A small stepper has to hang under a robot's pan gear, inside the top of its mast. Design the plate that holds it. Datum: pan axis at the plate's underside, z up.

1. Three M3 posts come down from above and end on the plate's top, at radius 24.3, at 0, 110 and 250 degrees.
2. Stepper, 29 g, below: shaft up at x -26, y 0, round a collar 9 mm across; ears at x -19, y ±15.5 for M2.5 screws. Its can, 24 mm across, hangs at x -19, y 0; the socket on the can's side reaches x -3.5, 14 mm wide and 16 mm down from the plate.
3. Its pinion, module 0.5, meshes with a gear on the pan axis. The mesh must be adjustable at assembly. Tooth force 4 N.
4. A light barrier stands on top at -55 degrees, held by one M2 screw at radius 23.5.
5. Cables hang down through the middle from a 14 mm passage and twist.
6. Room: 27.7 mm round the axis; toward -x, within 10 mm of the x axis, up to 38 mm.
7. 1,000 a year.

Everything lies in one plane, so a flat laser-cut plate does it. With 4 N at the teeth, 1.5 mm steel is stiff enough to keep a module 0.5 mesh steady.

The outline is a disc of 27.4 mm radius, just inside the room given. The stepper's shaft at 26 mm would break through that edge, so a round-ended tongue, 16 mm wide, runs out to x -34 and closes the metal round the collar.

The mesh is set by letting the motor float. The plate has 2.9 mm holes for the ears' M2.5 screws, and a 10 mm hole for the 9 mm collar. That gives at least 0.2 mm each way before the screws are tightened, without slots that could slip.

A 20 mm hole in the middle keeps the plate's edge 3 mm outside the cables' passage all round. The stepper's socket is not clear of them: it lies under the hole up to 3.5 mm from the axis, and the passage has a radius of 7 mm, so the twisting cables can rub on it. They need a braided sleeve, tied to them at both ends, from inside the passage to 30 mm below the plate. The holes for posts and ears keep about 1.4 mm of metal to the rim.

The model, in CadQuery:

```python
"""Motor plate. The stepper floats in its holes, so that the mesh can be set before its nuts are tightened."""

import math
import cadquery as cq

module = 0.5
pinion_teeth = 26
gear_teeth = 78
centre_distance = module * (pinion_teeth + gear_teeth) / 2
stepper_offset, stepper_ears = 7, 31
plate_t = 1.5
pan_spacer_circle = 24.3
pan_spacer_angles = (0, 110, 250)
flag_angle = -55
sensor_screw_r = 23.5


def polar(r, angle):
    return r * math.cos(math.radians(angle)), r * math.sin(math.radians(angle))


pan_spacer_spots = [polar(pan_spacer_circle, a) for a in pan_spacer_angles]
pan_ear_spots = [(stepper_offset - centre_distance, k * stepper_ears / 2) for k in (-1, 1)]
sensor_spot = polar(sensor_screw_r, flag_angle)

arm = (
    cq.Workplane("XY")
    .center(-centre_distance / 2, 0)
    .slot2D(centre_distance + 16, 16)
    .extrude(plate_t)
)
plate = cq.Workplane("XY").circle(27.4).extrude(plate_t).union(arm)

for d, spots in ((20, [(0, 0)]), (10, [(-centre_distance, 0)]), (3.4, pan_spacer_spots), (2.9, pan_ear_spots), (2.4, [sensor_spot])):
    plate = plate.cut(cq.Workplane("XY").pushPoints(spots).circle(d / 2).extrude(plate_t))

result = plate
```
